This shaft cocks a toy dart gun: a ratchet turns it, and it turns a cam. Distances are from the gun's middle plane, positive outward.

- Bearings: bore 5.2 from -10 to -2.9, and bore 7.2 from 2.9 to 10.
- Cam: hexagon bore 5.5 across flats, from -2.7 to 2.7, slid on from the negative side once the shaft is in.
- Pawl: hexagon bore 6 across flats, from 21.6 to 24.4.
- Ratchet drum: 27.6 mm across, its open rim at 21.8. The shaft must close it and keep the pawl in.
- The drum's gear turns on a pin, 3.8 mm across under its head at 30.8 and narrowing by 0.6° a side, which is pushed into the shaft's outer end and reaches down to 21.5. The gear's hub starts at 25.9.

Each shot takes 0.13 N m at 6 rpm. A jam can bring 0.8 N m for about 0.1 s. Yearly quantity: 50,000.

The shaft enters from one side, so it steps down along its length: a 7 mm journal, the 5.5 mm hexagon for the cam, then a 5 mm journal. A hub of 9.2 mm stops 0.2 mm short of the bearing's face.

A disc of 27.6 mm covers the drum with 0.2 mm to spare. It is hollow behind a 1.5 mm face, so the rim is stiff without a thick section. Beyond it a 6 mm hexagon drives the pawl, and a ribbed hole grips the pin. A core of 2.9 mm runs up from the far end to thin the walls. They still run from 1 mm at the small journal to 3.4 mm at the hub, which sets the cooling time and may sink a little.

I mould it in ABS, gated on the disc. A shot puts about 4 MPa of shear in the cam's hexagon. A jam at 0.8 N m makes that about 27 MPa, close to what ABS bears, so this case has to be tested.

CAD program (build123d, mm):

```python
"""Cam shaft."""

from math import radians, tan
from build123d import *

CUT = Mode.SUBTRACT
WALL = 1.5
DRAFT, FIT_DRAFT = 1.0, 0.6
SNUG, CRUSH = 0.04, 0.2  # push fits: interference of the bore, and of its crush ribs, which is twice what mouldings scatter
OUTPUT_Z = (16.7, 22)
PIN_SEAT = 11.2
PIN_D = 3.8
PIN_HEAD_H = 1.5
SHORT_PIN = OUTPUT_Z[1] - PIN_HEAD_H - PIN_SEAT
DARK_PIN_W = 30.8
DRUM_D = 27.6
DRUM_W = 21.8
CAM_HEX = 5.5
PAWL_HEX = 6
STAND_W = 10


def outline(*corners):
    """A polygon; a third number in a corner is its radius."""
    with BuildSketch() as sketch:
        with BuildLine():
            Polyline(*[c[:2] for c in corners], close=True)
        make_face()
        for c in corners:
            if len(c) > 2 and c[2]:
                fillet(sketch.vertices().sort_by_distance((c[0], c[1], 0))[0], c[2])
    return sketch.sketch


def disc(d, at=(0, 0)):
    with BuildSketch() as sketch:
        with Locations(at):
            Circle(d / 2)
    return sketch.sketch


def hexagon(flats):
    with BuildSketch() as sketch:
        RegularPolygon(flats / 2, 6, major_radius=False)
    return sketch.sketch


def rise(sketch, z0, z1, slope=DRAFT, mode=Mode.ADD, round=0, bevel=0, on=Plane.XY):
    """Extrudes the sketch from z0 to z1, narrowing by the slope; round or bevel breaks the far edge."""
    way = on.z_dir * (1 if z1 > z0 else -1)
    axis = Axis((0, 0, 0), way)
    with BuildPart(mode=Mode.PRIVATE) as feature:
        extrude(on.offset(z0) * sketch, abs(z1 - z0), dir=way, clean=False)
        if slope:
            draft(feature.faces().sort_by(axis)[1:-1], Plane(on.offset(z0).origin, z_dir=way), slope)
        if round:
            fillet(feature.faces().sort_by(axis)[-1].edges(), round)
        if bevel:
            chamfer(feature.faces().sort_by(axis)[-1].edges(), bevel)
    add(feature.part, mode=mode)


def hole(d, at, z0, z1, slope=FIT_DRAFT, on=Plane.XY):
    """A cored hole with its mouth at z0."""
    rise(disc(d, at), z0, z1, slope, CUT, on=on)


def peg(d, at, z0, z1, slope=FIT_DRAFT, on=Plane.XY):
    """A peg with a lead-in at its tip."""
    rise(disc(d, at), z0, z1, slope, bevel=0.3, on=on)


def ribbed(bore, size, count=4):
    """A bore's outline with crush ribs for a peg of that size."""
    tip = (size - max(CRUSH, size / 50)) / 2
    with BuildSketch() as sketch:
        add(bore)
        with PolarLocations(0, count, 90):
            add(outline((tip, 0), (tip + 0.3, -0.4), (tip + 0.3, 0.4)), mode=CUT)
    return sketch.sketch


def push_fit(d, at, z0, z1, slope=FIT_DRAFT, on=Plane.XY):
    """A ribbed hole, with a lead-in, that grips a peg of diameter d."""
    rise(Pos(*at) * ribbed(disc(d - SNUG), d), z0, z1, slope, CUT, on=on)
    hole(d + 0.4, at, z0, z0 + (0.4 if z1 > z0 else -0.4), 45, on)


def narrowed(d, length):
    """What is left of a fit's diameter after that length of draft."""
    return d - 2 * length * tan(radians(FIT_DRAFT))


face = DRUM_W - 0.2
with BuildPart() as shaft:
    rise(disc(DRUM_D), face, face - 3.3, FIT_DRAFT)
    hole(DRUM_D - 2 * WALL, (0, 0), face - 3.3, face - WALL, DRAFT)
    rise(disc(9.2), face - WALL, STAND_W + 0.2)
    rise(disc(7), STAND_W + 0.2, 2.7, FIT_DRAFT)
    rise(hexagon(CAM_HEX), 2.7, -2.7, FIT_DRAFT)
    peg(5, (0, 0), -2.7, -STAND_W + 0.2)
    rise(hexagon(PAWL_HEX), face, face + 2.9, 0)
    rise(disc(5.8), face + 2.9, 25.7, 0)
    hole(2.9, (0, 0), -STAND_W + 0.2, 19.6, 0.55)
    push_fit(narrowed(PIN_D, 5.1), (0, 0), 25.7, DARK_PIN_W - SHORT_PIN)

result = shaft.part
```
